Eight of these worm wheels are needed a year, for the steering of a wheeled robot's legs. The wheel turns a 10 mm spindle at 30:1, driven by a hardened steel worm with a single right-hand thread, module 1, 13 mm pitch diameter, 21.55 mm away. It gives 2.3 N m in steady use and 5 N m at peak, through 240°, and must not run backwards when the motor is off. The spindle has a 3 × 3 × 12 key that stands 1.2 mm proud. Between its shims the stack leaves 14 mm, from 4 mm below the worm's axis to 10 mm above. The housing round it has a 34 mm bore and is filled with grease. The workshop has no gear-cutting machine.

Against a hardened steel worm I choose phosphor bronze, which slides well and wears before the worm does. The peak load on the teeth is 5 / 0.015 = 330 N. A straight spur gear would touch the worm at points. I turn a throat into the rim instead, so the teeth wrap the worm and bear along lines.

Without a hob, each of the 30 gaps is cut on its own to the form that the thread sweeps out. That is slow, but bearable at eight a year.

The toothed face is 8 mm wide and 33.1 mm across its tips, which leaves 0.45 mm to the housing. An 18 mm hub fills the remaining 6 mm and gives the key its full length. The key's straight 9 mm then bears 1000 N on 9 × 1.2 mm, or 93 MPa, at peak torque. The keyway is broached 1.4 mm deep.

The part in FreeCAD (millimetres):

```python
"""Steering gear. z = 0 is level with the worm's axis, and the hub is on top."""

import FreeCAD as App
import Part
from FreeCAD import Vector
from math import acos, asin, atan2, cos, degrees, hypot, pi, radians, sin, sqrt, tan

LEAD = 0.3  # lead-in at the bore's mouth
BEARINGS = {"688": (8, 16, 5), "708": (8, 22, 7), "71900": (10, 22, 6), "6000": (10, 26, 8), "6902": (15, 28, 7), "6202": (15, 35, 11), "6805": (25, 37, 7),
            "6806": (30, 42, 7)}
Z_AXIS = Vector(0, 0, 1)


class Holes:
    """Like holes whose mouths lie in one plane; they go in against its normal."""

    def __init__(self, plane, spots, d, depth):
        self.plane = plane
        self.spots = spots
        self.d = d
        self.depth = depth


class WormPair:
    """A single-start right-hand worm and its throated wheel."""

    def __init__(self, module, teeth, worm_d, face, centres, backlash=0.12):
        self.module = module
        self.teeth = teeth
        self.worm_d = worm_d
        self.face = face
        self.centres = centres
        self.backlash = backlash

    @property
    def helix(self):
        return degrees(asin(self.module / self.worm_d))

    @property
    def lead(self):
        return pi * self.module / cos(radians(self.helix))

    @property
    def wheel_d(self):
        return self.teeth * self.lead / pi

    @property
    def wheel_tip(self):
        return round(self.wheel_d + 3 * self.module, 1)

    @property
    def throat(self):
        """From the worm's axis to the tips of the wheel's teeth."""
        return self.worm_d / 2 - self.module

    @property
    def throat_floor(self):
        """From the worm's axis to their roots."""
        return self.worm_d / 2 + 1.25 * self.module


def polar(r, angle):
    return r * cos(radians(angle)), r * sin(radians(angle))


def above(z):
    return App.Placement(Vector(0, 0, z), App.Rotation())


SMALL = WormPair(module=1, teeth=30, worm_d=13, face=8, centres=21.55)  # steering; lead angle 4.4 degrees
STEER_KEY = (3, 12, 1.8, 1.4)
SPINDLE_D = BEARINGS["6000"][0]
GEAR_HUB_D, GEAR_HUB_L = 18, 6
GEAR_BORE = Holes(above(SMALL.face / 2 + GEAR_HUB_L), [(0, 0)], SPINDLE_D, SMALL.face + GEAR_HUB_L)


def drill(shape, holes, lead=0):
    """Cuts plain holes in the shape, with a lead-in at each mouth if one is asked for."""
    matrix = holes.plane.toMatrix()
    for x, y in holes.spots:
        hole = Part.makeCylinder(holes.d / 2, holes.depth, Vector(x, y, -holes.depth))
        shape = shape.cut(hole.transformed(matrix))
        if lead:
            cone = Part.makeCone(holes.d / 2 - lead, holes.d / 2 + lead, 2 * lead, Vector(x, y, -2 * lead))
            shape = shape.cut(cone.transformed(matrix))
    return shape


def gap_edge(pair, r, z, side):
    """The angle to which the worm's thread sweeps out a gap of its wheel, at that radius and that place across the face."""
    reach = acos(min(1, (pair.centres - sqrt(pair.throat_floor**2 - z**2)) / r))

    def swept(roll):
        below_axis = pair.centres - r * cos(roll)
        thread = (pair.lead / 2 + pair.backlash) / 2 - (hypot(below_axis, z) - pair.worm_d / 2) * tan(radians(20))
        return side * roll + (thread + side * (pair.lead * atan2(z, below_axis) / (2 * pi) - r * sin(roll))) / (pair.wheel_d / 2)

    return side * degrees(max(swept(reach * k / 40) for k in range(-40, 41)))


def spline(points):
    curve = Part.BSplineCurve()
    curve.interpolate(points)
    return curve.toShape()


def tooth_gap(pair):
    """One gap, on +x, lofted across the face."""
    sections = []
    for z in ((pair.face + 0.2) * k / 6 for k in range(-3, 4)):
        root = pair.centres - sqrt(pair.throat_floor**2 - z**2)
        radii = [root + 2.5 * pair.module * share for share in (0, 0.1, 0.25, 0.5, 0.75, 1)]
        left, right = ([Vector(*polar(r, gap_edge(pair, r, z, side)), z) for r in radii] for side in (1, -1))
        sections.append(Part.Wire([
            spline(right),
            Part.LineSegment(right[-1], left[-1]).toShape(),
            spline(left[::-1]),
            Part.LineSegment(left[0], right[0]).toShape(),
        ]))
    return Part.makeLoft(sections, True, False, False, 8)


def gap_angles(pair, count):
    """So many gaps, half of them on each side of the tooth on +x."""
    return [(k - (count - 1) / 2) * 360 / pair.teeth for k in range(count)]


def worm_wheel(pair, gaps):
    tip, half = pair.wheel_tip / 2, pair.face / 2
    corner = sqrt(pair.throat**2 - (pair.centres - tip)**2)  # where the throat meets the rim
    low, high = Vector(tip, 0, -corner), Vector(tip, 0, corner)
    outline = Part.makePolygon([low, Vector(tip, 0, -half), Vector(0, 0, -half), Vector(0, 0, half), Vector(tip, 0, half), high])
    throat = Part.Arc(high, Vector(pair.centres - pair.throat, 0, 0), low).toShape()
    wheel = Part.Face(Part.Wire(outline.Edges + [throat])).revolve(Vector(), Z_AXIS, 360)
    wheel = wheel.rotated(Vector(), Z_AXIS, 180 / pair.teeth)  # the seam falls in a gap
    gap = tooth_gap(pair)
    for angle in gap_angles(pair, gaps):
        wheel = wheel.cut(gap.rotated(Vector(), Z_AXIS, angle))
    return wheel


gear = worm_wheel(SMALL, SMALL.teeth)
gear = gear.fuse(Part.makeCylinder(GEAR_HUB_D / 2, GEAR_HUB_L, Vector(0, 0, SMALL.face / 2)))
gear = drill(gear, GEAR_BORE, LEAD)
keyway = Part.makeBox(SPINDLE_D / 2 + STEER_KEY[3], STEER_KEY[0], 3 * SMALL.face, Vector(0, -STEER_KEY[0] / 2, -3 * SMALL.face / 2))
gear = gear.cut(keyway)

result = gear
Part.show(result)
```
